- Holds the left end of a conveyor's infeed roller, and slides lengthwise to tension the belt: 50 mm out, 10 mm in.
- All sizes are from the roller's axis, with the plate at its starting point.
- Bearing 6205 (25 x 52 x 15) on the axis, fitted from the roller's side.
- A rail begins 230 behind the axis, on the roller's side of the plate. Its two slots for M8 nuts run 30 above and 10 below the axis.
- A turning 20 mm shaft crosses 190 behind and 5 below; it stays put while the plate slides.
- A fixed pad carries the plate from below, its top 58 under the axis. It reaches from 5 ahead of the axis to 65 behind.
- A jack screw presses on the tail's end, 420 behind and 10 above.
- Belt pull: 750 N toward the tail. One a year.

The bearing needs a bored seat with a shoulder, so this plate is milled from 25 mm 6061. The seat is 15 deep and leaves a 10 mm shoulder for the outer ring.

The nose is round, with a 58 mm radius, and its lower edge slides on the pad. The tail runs 420 mm back. Four 9 mm holes at 300 and 380 stay on the rail even with the plate 50 mm out.

The cross shaft lies in the way, so a notch opens downward around it. It is 88 mm long, which leaves 4 mm at both ends of the travel, and clears the shaft's top by 8 mm. The neck above is 45 x 25 mm. The belt pulls 35.5 mm below its middle: 750 N gives under 4 MPa there.

The part in CadQuery (millimetres):

```python
"""Left nose plate. The roller's axis is z, and the side toward the roller is z = 0; the tail points along x, and up is -y."""

import cadquery as cq

CLEAR = {4: 4.5, 5: 5.5, 6: 6.6, 8: 9}
LEAD_IN = 0.5
CELL = 40
DECK_Z = 880  # height above the floor of the frame's rails, on which the pad stands
BEAM_Z = DECK_Z + CELL / 2
TOP_SLOT_Z = BEAM_Z + CELL
ROLLER_D = 120
ROLLER_Z = 950
ROLLER_YS = (10, 4090)
BED_TOP = ROLLER_Z + ROLLER_D / 2
BED_T = 10
RAIL_Z = BED_TOP - BED_T - CELL
NOSE_R, NOSE_T, NOSE_TAIL, NOSE_HOLES, NOSE_PLAY = 58, 25, 420, (300, 380), 8
NOSE_TRAVEL = (-10, 50)  # the take-up: 1.5% of the rollers' distance
BEARING_OUTSIDE, BEARING_WIDTH = 52, 15  # 6205
SEAT_SHOULDER = 3
SEAT_FIT = 0.02
SHAFT_Y = 200
SHAFT_Z = TOP_SLOT_Z + 5  # height of the cross shaft
SHAFT_D = 20  # bore of the 6004
PAIR = (-CELL / 2, CELL / 2)


def bearing_seat(outside, width, thick):
    """A seat that opens at z = 0, with a lead-in, and a shoulder for the outer ring."""
    r, shoulder = (outside - SEAT_FIT) / 2, outside / 2 - SEAT_SHOULDER
    return (
        cq.Workplane("XZ")
        .polyline([(0, 0), (r + LEAD_IN, 0), (r, LEAD_IN), (r, width), (shoulder, width), (shoulder, thick), (0, thick)])
        .close()
        .revolve(360, (0, 0, 0), (0, 1, 0))
    )


up = -1

shaft_x, shaft_y = SHAFT_Y - ROLLER_YS[0] + sum(NOSE_TRAVEL) / 2, up * (SHAFT_Z - ROLLER_Z + SHAFT_D / 2 + NOSE_PLAY)

# clears the cross shaft over the take-up's travel
notch = (
    cq.Workplane("XY", origin=(shaft_x, shaft_y - up * NOSE_R, 0))
    .rect(NOSE_TRAVEL[1] - NOSE_TRAVEL[0] + SHAFT_D + NOSE_PLAY, 2 * NOSE_R)
    .extrude(NOSE_T)
    .edges("|Z")
    .fillet(10)
)

holes = (
    cq.Workplane("XY")
    .pushPoints([(x, up * (RAIL_Z + v - ROLLER_Z)) for x in NOSE_HOLES for v in PAIR])
    .circle(CLEAR[8] / 2)
    .extrude(NOSE_T)
)

result = (
    cq.Workplane("XY")
    .moveTo(0, -NOSE_R)
    .lineTo(NOSE_TAIL, -NOSE_R)
    .lineTo(NOSE_TAIL, NOSE_R)
    .lineTo(0, NOSE_R)
    .threePointArc((-NOSE_R, 0), (0, -NOSE_R))
    .close()
    .extrude(NOSE_T)
    .cut(notch)
    .cut(bearing_seat(BEARING_OUTSIDE, BEARING_WIDTH, NOSE_T))
    .cut(holes)
)
```
